Design the carrier for the radio receiver and the video antenna at the tail of a small quadcopter, 200 a year. Measured from the craft's middle and the frame's top face, it sits on two posts 3.5 mm across and 16 high at x = 41, y = ±7, with M2 screws from above, and on a circuit board whose top is at 8 mm, where an M2 screw with a 4 mm nut comes up at x = 18; a capacitor and its tie reach up to 11.1 mm between x = 23 and 35. The receiver in its sleeve is 15.4 × 13.2 × 2.5 mm, lies on 1 mm foam and has wires arriving from the front; the antenna, 3 mm across, points straight back from x = 41 at 14 mm height, takes knocks in every crash, and its lead comes up from below. The receiver's own antenna sits lower down at the tail, and its lead, 0.9 mm across, goes down from the receiver just ahead of x = 41.

Open and closed areas at several heights, in a run of 200, suit nylon powder printing. PA12 also gives a little when the antenna is struck.

The body is a tub with 2.8 mm walls and a room 14 mm wide, which takes the 13.2 mm receiver. Only its front has a floor, 1.2 mm thick, clamped to the board by the nut. Behind that the tub is open downward for the capacitor, and the receiver lies on a ledge whose underside is at 11.5 mm, 0.4 above the tie. The front wall slopes down so that the receiver's wires pass over it.

Two bosses 5.8 mm across fit over the posts, and a bridge joins them. The antenna is glued along 11.3 mm, first in a 3.15 mm socket in the bridge, then in an open cradle behind it. A well ahead of the socket, 8 mm wide, lets its lead up and the receiver's antenna lead down.

The part in CadQuery (millimetres):

```python
"""Tail mount."""

import math
import cadquery as cq

M2_CLEAR = 2.2
NUT_H = 1.6
STANDOFF_L = 16
FRONT_POST, REAR_POST = (-19, 8), (41, 7)
POSTS = [(x, side * y) for x, y in (FRONT_POST, REAR_POST) for side in (1, -1)]
STACK = 25.5
STACK_R = STACK / math.sqrt(2)
GROMMET_LOW = 2
GROMMET_HIGH = 2.2
FC_T = 1.2
FC_Z = NUT_H + GROMMET_LOW
FC_TOP = FC_Z + FC_T
LIGHT_T = 1
CENTRE_LIGHT_Z = FC_TOP + GROMMET_HIGH
CENTRE_TOP = CENTRE_LIGHT_Z + LIGHT_T
CAP_T = 1.6
POST_BORE = 3.8
TUB_Z, TUB_FLOOR, TUB_RIM, TUB_HALF, TUB_WALL, TUB_EDGE = CENTRE_TOP, 1.2, 15.5, 9.8, 2.8, 0.9
TUB_SHOULDER, TUB_TIP, TUB_TIP_R, TUB_REAR, TUB_PROW_Z = 22.2, 12, 4.1, 38.2, 11
BOSS_D, BOSS_EDGE, SHELF_END, SHELF_HALF = 5.8, 0.9, 52.3, 6.6
BRIDGE = [(TUB_REAR, 12, 0, 1), (REAR_POST[0], 11, 0, 1.4), (43, 8, 0.2, 1.8), (46, 5, 1, 2)]  # x, width, drop below the bosses, radius: it tapers to the antenna
SHELF_Z, WELL_HALF, WELL_ROOF, WELL_LIP, NUT_ROOM, WHIP_PLAY = 11.2, 4, 16, (0.8, 1), 6.4, 0.15
RX_LEDGE, RX_LEDGE_Z = (22.6, 34.5), 11.5  # the tub is open below the receiver's ledge
WHIP_Z = 14
WHIP_START = REAR_POST[0]
WHIP_D = 3


def mirrored(half):
    """A whole outline from the corners (x, y, radius) on one side of the x axis."""
    return half + [(x, -y, r) for x, y, r in reversed(half) if y]


def outline(plane, corners):
    """A closed wire on a workplane through corners (x, y, radius)."""
    points = [cq.Vector(x, y) for x, y, _ in corners]
    wire = None
    for before, point, after, (*_, r) in zip(points[-1:] + points, points, points[1:] + points[:1], corners):
        back, on = (before - point).normalized(), (after - point).normalized()
        half_angle = back.getAngle(on) / 2
        reach = r / math.tan(half_angle)
        start, end = point + back * reach, point + on * reach
        wire = wire.lineTo(start.x, start.y) if wire else plane.moveTo(start.x, start.y)
        if r:
            middle = point + (back + on).normalized() * (r / math.sin(half_angle) - r)
            wire = wire.threePointArc((middle.x, middle.y), (end.x, end.y))
    return wire.close()


def profile(*points):
    """A section in the XZ plane through points (x or radius, z)."""
    return cq.Workplane("XZ").polyline(points).close()


def level(z, x=0):
    """A horizontal workplane at height z."""
    return cq.Workplane("XY", origin=(x, 0, z))


post_x = REAR_POST[0]
top, floor, inner_half = STANDOFF_L + CAP_T, TUB_Z + TUB_FLOOR, TUB_HALF - TUB_WALL

tub = mirrored([(TUB_TIP, 0, TUB_TIP_R), (TUB_SHOULDER, TUB_HALF, 4), (post_x, TUB_HALF, 0)])
mount = outline(level(TUB_Z), tub).extrude(TUB_RIM - TUB_Z)
mount = mount.faces(">Z").edges("not >X").fillet(TUB_EDGE)

# The prow drops toward the stack, so that the receiver's wires pass over it
prow = profile((TUB_TIP, TUB_PROW_Z - 1), (TUB_SHOULDER, TUB_RIM), (TUB_TIP, TUB_RIM))
mount = mount.cut(prow.extrude(TUB_HALF, both=True))

bosses = level(TUB_Z).pushPoints(POSTS[2:]).circle(BOSS_D / 2).extrude(top - TUB_Z)
mount = mount.union(bosses).edges(">Z").fillet(BOSS_EDGE)

shelf = level(SHELF_Z, (post_x + SHELF_END) / 2).rect(SHELF_END - post_x, 2 * SHELF_HALF).extrude(WHIP_Z - SHELF_Z)
sections = [
    outline(
        cq.Workplane("YZ", origin=(x, 0, 0)),
        [(-width / 2, WHIP_Z - 1, 0), (width / 2, WHIP_Z - 1, 0), (width / 2, top - drop, r), (-width / 2, top - drop, r)],
    ).val()
    for x, width, drop, r in BRIDGE
]
bridge = cq.Workplane(obj=cq.Solid.makeLoft(sections, True))
mount = mount.union(shelf).union(bridge)

room = mirrored([(STACK_R, NUT_ROOM / 2 - 1, 0), (TUB_SHOULDER + 1, inner_half, 1.5), (TUB_REAR - 0.2, inner_half, 0.6)])
mount = mount.cut(outline(level(floor), room).extrude(top))
# only the prow has a floor
prow_floor = level(TUB_Z).rect(2 * RX_LEDGE[0], 2 * TUB_HALF).extrude(TUB_FLOOR)
mount = mount.cut(outline(level(TUB_Z), room).extrude(TUB_FLOOR).cut(prow_floor))
ledge = level(RX_LEDGE_Z, sum(RX_LEDGE) / 2).rect(RX_LEDGE[1] - RX_LEDGE[0], 2 * inner_half).extrude(TUB_FLOOR)
mount = mount.union(ledge)

mount = mount.cut(level(floor, STACK_R).circle(NUT_ROOM / 2).extrude(top))
mount = mount.cut(level(0, STACK_R).circle(M2_CLEAR / 2 + 0.1).extrude(top))

lip_x, lip_z = WHIP_START - WELL_LIP[0], WELL_ROOF - WELL_LIP[1]  # well for the antennas' leads; the video antenna stops on its lip
well = profile((TUB_REAR - 1, TUB_Z), (WHIP_START, TUB_Z), (WHIP_START, lip_z), (lip_x, lip_z), (lip_x, WELL_ROOF), (TUB_REAR - 1, WELL_ROOF))
mount = mount.cut(well.extrude(WELL_HALF, both=True))

mount = mount.cut(level(0).pushPoints(POSTS[2:]).circle(POST_BORE / 2).extrude(STANDOFF_L))
mount = mount.cut(level(0).pushPoints(POSTS[2:]).circle(M2_CLEAR / 2 + 0.1).extrude(top))

# the antenna is glued along 11 mm: a socket in the bridge, then a cradle in the shelf
whip = cq.Workplane("YZ", origin=(WHIP_START, 0, WHIP_Z)).circle((WHIP_D + WHIP_PLAY) / 2).extrude(SHELF_END - WHIP_START)
mount = mount.cut(whip)

result = mount
```
